- Curved wall of a see-through dust cover over a foil roll on a benchtop machine. Users lift the cover off by hand to change rolls.
- Datum: the body's rear face and its top.
- Roll: 170 mm diameter; axis 90 in front of the rear face and 24 below the top.
- Opening to cover: 116 wide, from 198 in front of the rear face, over the rear edge, and down to 40 below the top.
- Flat cheeks close both ends. Their inner faces are 118 apart, and they are cut to follow this wall.
- Room: 200 mm above the top and 80 behind the rear face.
- The whole cover should lift with less than 10 N.
- Wiped with 70% ethanol; 300 a year.

Smoked PETG sheet suits this wall: it bends hot over a simple form, takes glue along its edges and stands ethanol. I laser-cut a 3 mm strip 118 wide and bend it in one direction only, so no mould is needed.

It starts on the top about 215 mm in front of the rear face, ahead of the opening. A nearly flat curve of 420 mm radius rises from there, a 76 mm bend turns over the top, and a 400 mm curve comes down behind. A full roll clears these curves by 40 mm in front and 29 mm behind. The strip's lower end comes closer: it passes a full roll by only 5 mm as the cover is lifted straight up. The top stands 144 mm above the body.

The lower end curls in on a 20 mm radius and meets the rear face just below the opening's edge. The curl stands out 33 mm and gives the fingers a ledge to lift by. Short straights between the bends let each be made on its own. The strip weighs about 0.2 kg, so lifting is easy.

CAD program (build123d, mm):

```python
"""Cover arch. x runs across from the middle, y to the back, z up; the body's top is at z = 0 and its rear face at y = 217.1."""

from build123d import *

HOOD_W, HOOD_T, HOOD_LEAN = 124, 3, 72
HOOD = [4, (420, -15), 4, (76, -109), 4, (400, -20), 4, (20, -108), 10]
X = Vector(1, 0, 0)
Y = Vector(0, 1, 0)


def course(start, heading, steps, off=0):
    """Edges of a line of straights (length) and bends (radius, degrees to the left), off to its left."""
    point, edges = Vector(*start) + (Y * off).rotate(Axis.Z, heading), []
    for step in steps:
        if isinstance(step, tuple):
            radius, turn = step
            centre = point + (Y * ((radius if turn > 0 else -radius) - off)).rotate(Axis.Z, heading)
            edges.append(Edge.make_three_point_arc(*[centre + (point - centre).rotate(Axis.Z, turn * k / 2) for k in range(3)]))
            heading += turn
        else:
            edges.append(Edge.make_line(point, point + (X * step).rotate(Axis.Z, heading)))
        point = edges[-1] @ 1
    return edges


def strip(start, heading, steps, t, width):
    """Bent sheet, centred on x; seen from the right, its metal lies left of the course."""
    a, b = course(start, heading, steps), course(start, heading, steps, t)
    side = Face(Wire([*a, Edge.make_line(a[-1] @ 1, b[-1] @ 1), *b, Edge.make_line(a[0] @ 0, b[0] @ 0)]))
    extrude(Plane.YZ.offset(-width / 2) * side, width, dir=X)


HOOD_BENDS = (HOOD_T, 0), HOOD_LEAN, HOOD, HOOD_T

with BuildPart() as arch:
    strip(*HOOD_BENDS, HOOD_W - 2 * HOOD_T)

result = arch.part
```
